Two upright ribs carry a robot's shoulders. Your part ties their tops together and carries the neck. 100 a year.

Datum: centre between the ribs, z = 0 on their top faces, y backward.

- Ribs: top faces from x = ±70 to ±101, y = -42 to 42; M4 threads at (±81, ±25).
- Chest cover and back plate: their inner faces are at y = -42 and y = 42. Do not pass them.
- Neck, standing on top: M4 screws at (±31, -17) and (±31, 23), reaching 6 mm below its foot.
- Collar, lying on top: M3 screws at (±58, 0), reaching 6 mm down. It passes over the rib screws, so nothing may stand proud there.
- Head leads rise near (0, 10), in a band 16 mm wide.

A loaded arm held out sideways pulls the ribs apart with about 110 N at this height. The neck adds up to 6.4 N m.

A flat plate does this: 110 N of pull is nothing for it, and in its own plane it is stiff against one shoulder pushing forward while the other does not.

The thickness comes from the threads. The neck's screws reach 6 mm down, so a 6 mm plate gives M4 a full 1.5 diameters. The neck's 6.4 N m over rows 40 mm apart is 160 N, shared by two screws. I take 7075 for these short threads.

The plate is 180 mm long and overlaps each rib by 20 mm. Its depth of 84 mm fills the space between chest cover and back plate. Four countersunk M4 screws hold it to the ribs and stay flush under the collar.

A 30 mm hole at y = 3 lets the leads through, with room for their plugs to be threaded. The corners have a 5 mm radius. The plate is milled, with all holes square to its face.

The part in build123d (millimetres):

```python
"""Torso roof. The brief's datum, centred between the ribs on their top faces, lies at (0, 10, 521) here."""

import math
from types import SimpleNamespace as Sizes
from build123d import *

X, Y, Z = Vector(1, 0, 0), Vector(0, 1, 0), Vector(0, 0, 1)
SCREW = {m: Sizes(pitch=p, clear=c, bore=b, head=h, sunk=s, key=k) for m, p, c, b, h, s, k in (
    (1.6, 0.35, 1.8, 3.3, 3, 3.6, 1.5), (2, 0.4, 2.4, 4.3, 3.8, 4.48, 1.5), (2.5, 0.45, 2.9, 5.1, 4.5, 5.6, 2),
    (3, 0.5, 3.4, 6.2, 5.5, 6.72, 2.5), (4, 0.7, 4.5, 7.8, 7, 8.96, 3), (5, 0.8, 5.5, 9.5, 8.5, 11.2, 4),
    (6, 1, 6.6, 11, 10, 13.44, 5), (8, 1.25, 9, 14.5, 13, 17.92, 6))}


def at(origin, z=Z, x=None):
    """A place: its origin, and the ways of its z and x."""
    z = Vector(z).normalized()
    return Location(Plane(origin, x_dir=x or (Y if abs(z.X) > 0.9 else X - z * z.X), z_dir=z))


def outline(corners, plane=Plane.XY):
    """A face through corners (u, v) or (u, v, radius of the rounding there)."""
    points, ends = [Vector(*c[:2]) for c in corners], []
    for k, (corner, p) in enumerate(zip(corners, points)):
        a, b = (points[k - 1] - p).normalized(), (points[(k + 1) % len(points)] - p).normalized()
        r, half = corner[2] if len(corner) > 2 else 0, math.radians(a.get_angle(b)) / 2
        ends.append((p + a * (r / math.tan(half)), p + (a + b).normalized() * (r / math.sin(half) - r), p + b * (r / math.tan(half))) if r else (p, None, p))
    edges = []
    for (start, middle, end), following in zip(ends, ends[1:] + ends[:1]):
        edges += [Edge.make_three_point_arc(start, middle, end)] if middle else []
        edges += [Edge.make_line(end, following[0])] if (end - following[0]).length > 1e-5 else []
    return plane * Face(Wire(edges))


def oblong(u0, u1, v0, v1, r=0, plane=Plane.XY):
    return outline([(u0, v0, r), (u1, v0, r), (u1, v1, r), (u0, v1, r)], plane)


def xy(z):
    return Plane.XY.offset(z)


def push(faces, way, mode=Mode.ADD):
    """Extrudes faces along the vector way."""
    extrude(faces, amount=way.length, dir=way.normalized(), mode=mode)


def sink(places, steps):
    """Cuts a round hole of steps (radius, depth) under each place."""
    tool = Solid.revolve(outline([(0, -steps[0][1]), *((r, -d) for r, d in steps), *([(0, -steps[-1][1])] if steps[-1][0] else [])], Plane.XZ), 360, Axis.Z)
    with Locations(*places):
        add(tool, mode=Mode.SUBTRACT)


def drill(places, d, depth):
    sink(places, [(d / 2, 0), (d / 2, depth)])


def countersink(places, m, depth, above=0.5):
    """For countersunk screws whose heads end at the places."""
    s = SCREW[m]
    sink(places, [(s.sunk / 2 + above, -above), (s.clear / 2, (s.sunk - s.clear) / 2), (s.clear / 2, depth)])


def under(places, depth):
    return [p * Pos(0, 0, -depth) for p in places]


def flip(s, v):
    """A point or direction on the left (s = 1), or its image on the right (s = -1)."""
    v = Vector(v)
    return Vector(s * v.X, v.Y, v.Z)


def handed(s, place, even="x"):
    """The same for a place. The piece is symmetric, or mirrored, along its own x or y."""
    p = Plane(place)
    return at(flip(s, p.origin), flip(s, p.z_dir), flip(s, p.x_dir) * (s if even == "x" else 1))


CORNERS = [(sx, sy) for sx in (1, -1) for sy in (1, -1)]
SHOULDER_Y = 10
RIB_HALF = 42
RIB_TOP = 521
TOP_THICK = 6
RIB_FRONT, RIB_BACK = SHOULDER_Y - RIB_HALF, SHOULDER_Y + RIB_HALF
ROOF_SCREWS = [at((81, SHOULDER_Y + dy, RIB_TOP + TOP_THICK)) for dy in (-25, 25)]
NECK_LOW = RIB_TOP + TOP_THICK
NECK_FOOT = 6
NECK_SCREWS = [at((sx * 31, 13 + sy * 20, NECK_LOW + NECK_FOOT)) for sx, sy in CORNERS]
COLLAR_SCREWS = [at((s * 58, SHOULDER_Y, NECK_LOW + 4)) for s in (1, -1)]

with BuildPart() as roof:
    push(oblong(-90, 90, RIB_FRONT, RIB_BACK, 5, xy(RIB_TOP)), Z * TOP_THICK)
    drill([at((0, 13, NECK_LOW))], 30, TOP_THICK)
    countersink(ROOF_SCREWS + [handed(-1, p) for p in ROOF_SCREWS], 4, TOP_THICK)
    drill(under(NECK_SCREWS, NECK_FOOT), 4, TOP_THICK)
    drill(under(COLLAR_SCREWS, 4), 3, TOP_THICK)

result = roof.part
```
